Air at up to 10 bar lifts this piston and opens a valve; springs return it. Heights are from the top of the 18 mm steel washer it rests on.

- A second such washer and a nut clamp it from above, on the 6 mm end of a 9.45 mm stem, sealed by a 6 × 1.5 mm O-ring.
- A fixed lip seal for a 50 mm piston touches it at 10.7 when the valve is shut. The stroke is 14 mm.
- Two nested springs, 43.5 mm outside and 27 mm inside, are 118 mm long when free and give 8.15 N/mm together. They push from a cover at 53 and must give about 505 N shut.
- Sixteen stops in the cover, 2.4 mm wide and starting at 44.7 mm diameter, end at 38.
- At assembly it sinks 11 mm, until the lower washer lands on a 15 mm hexagon.

Ambient to 60 °C, damp air. 6,000 a year.

The lip seal needs a skirt that keeps its diameter in damp air. PBT takes up very little water, and 30% glass makes it stiff, so the piston is moulded in PBT-GF30.

It is a cup, with the springs inside. Its floor lies 3 mm below the datum, which makes them 56 mm long: 62 × 8.15 = 505 N. The rim stands at 24 mm and meets the stops after 14 mm. At 10 bar the air pushes with 1.0 × (1,963 − 70) = 1,893 N and the springs take 620 N; the remaining 1,273 N over 79 mm² of stops is 16 MPa.

The skirt is 50 mm at its lower end and tapers upward by 0.6° a side. It is widest where the lip lies with the valve open. The mould parts at the lower edge, so no seam crosses the lip's path.

A 19 mm pocket under the hub takes the washer and clears the hexagon's corners, so steel lands on the hexagon, not plastic.

The part in CadQuery (millimetres):

```python
"""Piston. Heights here are from its lower edge, 8 mm below the top of the washer it rests on."""

from math import radians, tan
import cadquery as cq

STEM_TIP_D = 6
DRAFT = tan(radians(0.6))
RING_ROOM = 2.4
RING_DEPTH = 2.5
RING_LEAD = 0.6
PISTON_D = 50
PISTON_BORE = 44.7
PISTON_H = 32
PISTON_FLOOR = 5
HUB_D, HUB_POCKET_D, HUB_POCKET, HUB_H, HUB_HOLE_D = 24, 19, 8, 12.5, 6.2


def outline(points):
    """Half section of a round piece from corners (diameter, height) or (diameter, height, corner radius)."""
    corners = [(d / 2, z) for d, z, *_ in points]
    half = cq.Sketch().polygon([*corners, corners[0]])
    for d, z, radius in (p for p in points if len(p) == 3):
        half = half.vertices(cq.selectors.NearestToPointSelector((d / 2, z, 0))).fillet(radius).reset()
    return half


def drafted(d, length):
    return d + 2 * DRAFT * length


def ring_seat(d, mouth, way=-1):
    """Section of the counterbore for an O-ring round the diameter d, from its floor out over the lead-in."""
    return [(d + RING_ROOM, mouth + way * RING_DEPTH), (d + RING_ROOM, mouth + way * RING_LEAD), (d + RING_ROOM + 0.7, mouth)]


PISTON_EDGE = 1.5  # the mould parts here: the skirt has no seam, and is widest where the lip lies when the valve is open
HUB_POCKET_ROOM = [*ring_seat(STEM_TIP_D, HUB_POCKET, 1), (HUB_POCKET_D, HUB_POCKET, 0.4), (drafted(HUB_POCKET_D, HUB_POCKET), 0, 2)]
points = [(HUB_HOLE_D, HUB_H), (HUB_HOLE_D, HUB_POCKET + RING_DEPTH), *HUB_POCKET_ROOM, (PISTON_D - PISTON_EDGE, 0, 1), (PISTON_D, PISTON_EDGE),
          (drafted(PISTON_D, PISTON_EDGE - PISTON_H), PISTON_H), (drafted(PISTON_BORE, PISTON_H - PISTON_FLOOR), PISTON_H), (PISTON_BORE, PISTON_FLOOR, 0.5),
          (drafted(HUB_D, HUB_H - PISTON_FLOOR), PISTON_FLOOR, 1.4), (HUB_D, HUB_H, 1.5)]

result = cq.Workplane("XZ").placeSketch(outline(points)).revolve(360, (0, 0, 0), (0, 1, 0))
```
